- Common conductor for one phase of a five-meter cabinet: 300 A in all, 22 kA fault.
- Datum: x from the cabinet's centreline, along the bar.
- Fed by a 40 mm wide riser with two M6 screws, at x = -16 and 2.
- Feeds five flat straps, 24 mm wide, each with one M6 screw: x = -608.5, -398.5, -188.5, 281.5 and 496. All joints are made from the front, with no access behind.
- Insulating supports at x = -475, -265, -55, 205 and 415, each with a 4.8 mm screw through the bar.
- The other phase's bar runs parallel at 60 mm centres. In a fault the two repel with 7.8 N/mm.
- That bar's last joint is at x = 604; one saw length should serve both.
- Room: x = -660 to 660.
- 2,000 a year.

One straight bar with every joint on its centreline needs no forming. It is aluminium 6101-T6, a conductor alloy strong enough to hold threads. It is sawn from 30 x 10 mm stock, drilled, tapped and tinned, with no tooling to pay for at 2,000 a year.

At an M6 hole 24 x 10 = 240 mm² remains, so 300 A gives 1.25 A/mm². The 10 mm thickness also gives the screws 10 mm of thread, so no nuts are needed behind.

A fault bends the bar across its 30 mm width. Over the longest span, 260 mm, the moment is at most about 7.8 x 260² / 10 = 53,000 N mm. On a section modulus of 1,500 mm³ that is 35 MPa.

The bar runs from x = -622 to 618. The right end is longer than this phase needs, so that both bars share one length. Five 5.5 mm clear holes take the support screws.

The model, in OpenSCAD:

```openscad
// Lower bus.

$fn = 96;

WIDTH = 1348;
PLAIN_W = 204;
LINE_W = 254;
BYPASS_W = 248;
GAP = 6;
COVER_W = [PLAIN_W, PLAIN_W, PLAIN_W, LINE_W, PLAIN_W, BYPASS_W];

// Total of the first n values of v
function sum(v, n) = n == 0 ? 0 : v[n - 1] + sum(v, n - 1);

BAY_X = [for (k = [0:5]) sum(COVER_W, k) + k * GAP + (COVER_W[k] - WIDTH) / 2];
GAP_X = [for (k = [0:4]) BAY_X[k] + (COVER_W[k] + GAP) / 2];
PLAIN_X = [BAY_X[0], BAY_X[1], BAY_X[2], BAY_X[4]];
LINE_X = BAY_X[3];
BYPASS_X = BAY_X[5];
M6 = 6;
CLEAR = 5.5;
JAW_X = 36.5;
BAR_W = 30;
BAR_T = 10;
BUS_ENDS = [-622, 618];
SUPPORT_X = -8;
SERVICE_PITCH = 18;
TERMINAL_X = -90;  // line 1
POST_BOLT_X = 54;
eps = 0.1;

BUS_TAPS = [
    for (x = PLAIN_X) x - JAW_X,
    BYPASS_X - POST_BOLT_X,
    for (way = [-1, 1]) LINE_X + TERMINAL_X + way * SERVICE_PITCH / 2
];
BUS_FIXINGS = [for (x = GAP_X) x + SUPPORT_X];

// Holes through the bar, along its centre line
module holes(d, places) {
    for (x = places)
        translate([x, 0, -eps])
            cylinder(d = d, h = BAR_T + 2 * eps);
}

difference() {
    translate([BUS_ENDS[0], -BAR_W / 2, 0])
        cube([BUS_ENDS[1] - BUS_ENDS[0], BAR_W, BAR_T]);
    holes(M6, BUS_TAPS);
    holes(CLEAR, BUS_FIXINGS);
}
```
